This door closes a cabinet opening 499 mm wide and 520 mm high, shows the computer behind it through a glued 295 x 300 mm pane, and is opened by hand to 94 degrees, where a stay welded to it may bear 100 N pulled at its free edge. It turns on two vertical M6 pin screws, on an axis 17.5 mm inside the right jamb and 15 mm behind the door's front plane; from that axis, a quarter-turn latch with a 19 mm barrel sits 433 mm to the left and 262 mm above the sill, with M3 screws 25 mm above and 39 mm below the barrel, and two rubber bumpers 478 mm to the left have their tips 24.5 mm behind the front plane. The pane's middle is 232 mm left of the axis and 252 mm above the sill, and an M5 earth stud is welded to the door's inner face 37 mm left of the axis and 377 mm above the sill, as the cabinet holds mains parts; 200 doors are made a year, for a dry workshop.

A flat sheet this size would rattle and give the hinge pins nothing to hold. I fold 1.5 mm DC01 into a pan of 494 x 517.5 mm with 25 mm flanges all round. That leaves 2.5 mm at each side, 1 mm below and 1.5 mm above.

The flange depth does three jobs. It stiffens the door. The top and bottom flanges take the hinge pins in 6.6 mm holes, with weld nuts behind them, so no hinge shows. The left flange's edge meets the bumpers 25 mm deep and squeezes them by 0.5 mm, which keeps the latch tight.

The window opening is 275 x 280 mm with 18 mm corners, so the pane overlaps it by 10 mm on every side for glue. The corners of the pan are notched, which lets all four flanges fold freely. Laser cutting and folding need no tooling of their own, and powder coating follows once the nuts, the stay and the earth stud are welded on, with the stud masked so that its lug meets bare metal.

The part in CadQuery (millimetres):

```python
"""Door. The origin is the middle of its front face, with x to the right, y down and z into the cabinet.

The hinge axis lies at x = 232, z = 15, and the sill at y = 259.75. Heights named _Z count from the floor, where the sill is BASE_Z.
"""

import cadquery as cq

CLEARANCE = {3: 3.4, 4: 4.5, 5: 5.5, 6: 6.6, 8: 9}
SHEET = 1.5
BODY_Z = 85
RIM = 18
BASE_Z = BODY_Z + RIM
DOOR_W, DOOR_H, DOOR_T, DOOR_Z = 494, 517.5, 25, BASE_Z + 1
PIVOT_IN = 15
WINDOW_W = 275
WINDOW_H = 280
WINDOW_R = 18
WINDOW_Z = 355
LATCH_X = -201
LATCH_Z = 365
LATCH_DROP = 7
LATCH_BARREL = 19
LATCH_SCREW = 32
MIDDLE_Z = DOOR_Z + DOOR_H / 2


def folded(width, length, height, t):
    """A sheet on z = 0 with a flange up at each end of its width, with an inside radius of t at each bend."""
    outside = (
        cq.Workplane("XY")
        .box(width, length, height, centered=(True, True, False))
        .edges("|Y and <Z")
        .fillet(2 * t)
    )
    inside = (
        cq.Workplane("XY", origin=(0, 0, t))
        .box(width - 2 * t, length, height, centered=(True, True, False))
        .edges("|Y and <Z")
        .fillet(t)
    )
    return outside.cut(inside)


def pan(length, width, height, t):
    """A sheet on z = 0 with four flanges up, notched at the corners one thickness past the bends."""
    sides = folded(length, width - 6 * t, height, t)
    ends = folded(width, length - 6 * t, height, t).rotate((0, 0, 0), (0, 0, 1), 90)
    return sides.union(ends)


window = (
    cq.Workplane("XY", origin=(0, MIDDLE_Z - WINDOW_Z, 0))
    .rect(WINDOW_W, WINDOW_H)
    .extrude(SHEET)
    .edges("|Z")
    .fillet(WINDOW_R)
)

latch_y = MIDDLE_Z - LATCH_Z
latch = (
    cq.Workplane("XY", origin=(LATCH_X, latch_y, 0))
    .circle((LATCH_BARREL + 0.3) / 2)
    .extrude(SHEET)
)
latch_screws = (
    cq.Workplane("XY", origin=(LATCH_X, latch_y + LATCH_DROP, 0))
    .pushPoints([(0, -LATCH_SCREW), (0, LATCH_SCREW)])
    .circle(CLEARANCE[3] / 2)
    .extrude(SHEET)
)

pivots = (
    cq.Workplane("XZ", origin=(DOOR_W / 2 - PIVOT_IN, 0, PIVOT_IN))
    .circle(CLEARANCE[6] / 2)
    .extrude(DOOR_H, both=True)
)

result = (
    pan(DOOR_W, DOOR_H, DOOR_T, SHEET)
    .cut(window)
    .cut(latch)
    .cut(pivots)
    .cut(latch_screws)
)
```
